A stamping die's upper half is guided by four posts that run in ball cages. Design the post. Depths are measured down from the upper shoe's underside.

- Seat: a 38 mm bore right through the 49 mm upper shoe. A flat spacer may lie on the shoe's top.
- The cage has 4 mm balls, made for a 38 mm post, and is 90 mm long. It lies at 54 to 144 mm when the tool is closed and at 84 to 174 mm when it is open. All its balls must stay on the post.
- When closed, the bushing round the cage starts at 96 mm, and the lower shoe's underside is at 205 mm. Nothing may reach that far.
- A washer, 6 mm thick, keeps the cage on the post's tip. Its M8 screw has an 8 mm high head and reaches 14 mm into the post.
- Punch clearance is 0.12 mm a side, and side bending eats into it.
- Stroke 60 mm, up to 100 a minute, greased each shift.
- 80 posts a year.

The post is an inner ball track and a beam fixed at one end. Balls would dent soft steel, so it is 100Cr6, turned, hardened to 60 HRC and ground.

It is 230 mm long: 49 mm in the shoe and 181 mm below. With the tool open, the cage ends at 174 mm, so every ball still has post under it. Washer and screw head add 14 mm and end at 195 mm, 10 mm short of the lower shoe's underside.

When closed, the loaded balls lie from 96 to 144 mm, so the side force acts about 120 mm down. There 1 kN bends a 38 mm post by 1,000 x 120³ / (3 x 210,000 x 102,000) = 0.027 mm. That is almost a quarter of the punch clearance, and four posts share the force.

The top 49 mm is ground to 38.04 mm for a press fit. There is no collar, so the post goes in from below until it is flush with the shoe's top. Both ends have 1.5 mm chamfers, and the tip has an M8 thread 18 mm deep.

CAD program (CadQuery, mm):

```python
"""Guide post, standing on its tip at z = 0. The upper shoe's underside is at z = 181."""

import cadquery as cq

PITCH = {8: 1.25, 10: 1.5, 12: 1.75, 16: 2, 20: 2.5}
CORE = {8: 6.8, 10: 8.5, 12: 10.2, 16: 14, 20: 17.5}
THREAD = {8: 18, 10: 25, 12: 28, 16: 38, 20: 35}  # depth of full thread
RUNOUT = 2  # pitches of drilled hole under a blind thread
EDGE = 1
PRESS = 0.04
SHOE_T = 49
POST_D = 38
POST_L = 230
POST_CHAMFER = 1.5

POST = [(POST_D - 2 * POST_CHAMFER, 0), (POST_D, POST_CHAMFER), (POST_D, POST_L - SHOE_T - EDGE), (POST_D + PRESS, POST_L - SHOE_T),
        (POST_D + PRESS, POST_L - POST_CHAMFER), (POST_D - 2 * POST_CHAMFER, POST_L)]

post = (
    cq.Workplane("XZ")
    .polyline([(0, 0), *[(d / 2, z) for d, z in POST], (0, POST_L)])
    .close()
    .revolve(360, (0, 0, 0), (0, 1, 0))
    .faces("<Z")
    .workplane(origin=(0, 0, 0))
    .cboreHole(CORE[8], 8, THREAD[8], THREAD[8] + RUNOUT * PITCH[8])
)

result = post
```
